At the back of its deck, an exhibit rover shows a dummy generator: a dark, ringed half-cylinder lying fore and aft, with three cooling fins. Distances run forward from its rear end.

- Deck: 4 mm ABS sheet with 3.4 mm holes on the centre line at 24 and 216. Tapping screws, 2.9 x 13, come from below.
- Fins: 2 mm sheet, one upright and one leaning 58° to each side. Each has two tabs 20 mm long, centred at 85 and 180, reaching in to 29 mm from the axis. They are glued.
- The fins run from 8 to 214. Their lower edge lies 34 mm from the axis between 59 and 207, and 38.3 mm elsewhere. The axis is in the deck's top face.
- Room: 164 mm between the housings on either side, 360 mm along the deck.
- No load but an occasional hand; ten a year.

Rings, studs and slots at three angles on a round body would take several set-ups to machine. Nylon powder printing makes them in one piece without a tool, which suits ten a year. It is then filled and painted dark grey.

The shape is half a cylinder, 234 mm long, with 34 to 35 mm radius along its body and rings at 38 mm. It is hollow and open below. The wall is 2.5 mm at its thinnest, enough for a hand, and the loose powder falls out of the open side.

Two 8 mm posts stand inside at 24 and 216 mm, with 2.3 mm pilot holes for the tapping screws, so no fixing shows. Six slots take the fins' tabs with 0.4 mm play in length and 0.2 mm in thickness, leaving room for glue. In a 2.5 mm wall that 0.2 mm lets a leaning fin tip by over 4° (0.2 / 2.5 = 0.08 rad), so a card template holds it at 58° until the glue has set. Small lugs beside the upright fin's root and two studs between the rear rings add detail.

CAD program (CadQuery, mm):

```python
"""Generator."""

import cadquery as cq

GENERATOR_WALL = 2.5
GENERATOR_SCREWS = (24, 216)
GENERATOR = [(0, 25), (4, 31), (12, 35), (36, 35), (36, 38), (42, 38), (42, 35), (52, 35), (52, 38), (58, 38), (58, 34),
             (208, 34), (208, 38), (224, 38), (231, 34), (234, 26)]  # (along, radius)
GENERATOR_STUDS, FIN_LUGS = (47, 30), (21, 193)  # along, and angle from the top; along
FIN_T = 2
FIN_ANGLES = (-58, 0, 58)
FIN_TABS = (85, 180)
FIN_TAB = 20

PILOT = 2.3  # for a 2.9 tapping screw

length, bore = GENERATOR[-1][0], min(r for _, r in GENERATOR[2:-2]) - GENERATOR_WALL
room = [(GENERATOR_WALL, 0), (length - GENERATOR_WALL, 0), (length - GENERATOR_WALL, 24), (length - 12, bore), (14, bore), (GENERATOR_WALL, 23)]

generator = (
    cq.Workplane("XY")
    .polyline([(0, 0), *GENERATOR, (length, 0), *room[1:], room[0]])
    .close()
    .revolve(180, (0, 0, 0), (1, 0, 0))
)

# screw posts
screws = cq.Workplane("XY").pushPoints([(x, 0) for x in GENERATOR_SCREWS])
generator = generator.union(screws.circle(4).extrude(bore + 1))
generator = generator.cut(screws.circle(PILOT / 2).extrude(10))

# studs between the rings
stud = cq.Workplane("XY", origin=(GENERATOR_STUDS[0], 0, bore + 1)).circle(2.5).extrude(6.5)
for s in (-1, 1):
    generator = generator.union(stud.rotate((0, 0, 0), (1, 0, 0), s * GENERATOR_STUDS[1]))

# lugs at the root of the upright fin
generator = generator.union(
    cq.Workplane("XY", origin=(0, 0, bore + 1))
    .pushPoints([(x, s * (FIN_T / 2 + 1.6)) for x in FIN_LUGS for s in (-1, 1)])
    .rect(10, 3)
    .extrude(8)
)

slots = (
    cq.Workplane("XY", origin=(0, 0, bore - 2))
    .pushPoints([(x, 0) for x in FIN_TABS])
    .rect(FIN_TAB + 0.4, FIN_T + 0.2)
    .extrude(8)
)
for angle in FIN_ANGLES:
    generator = generator.cut(slots.rotate((0, 0, 0), (1, 0, 0), angle))

result = generator
```
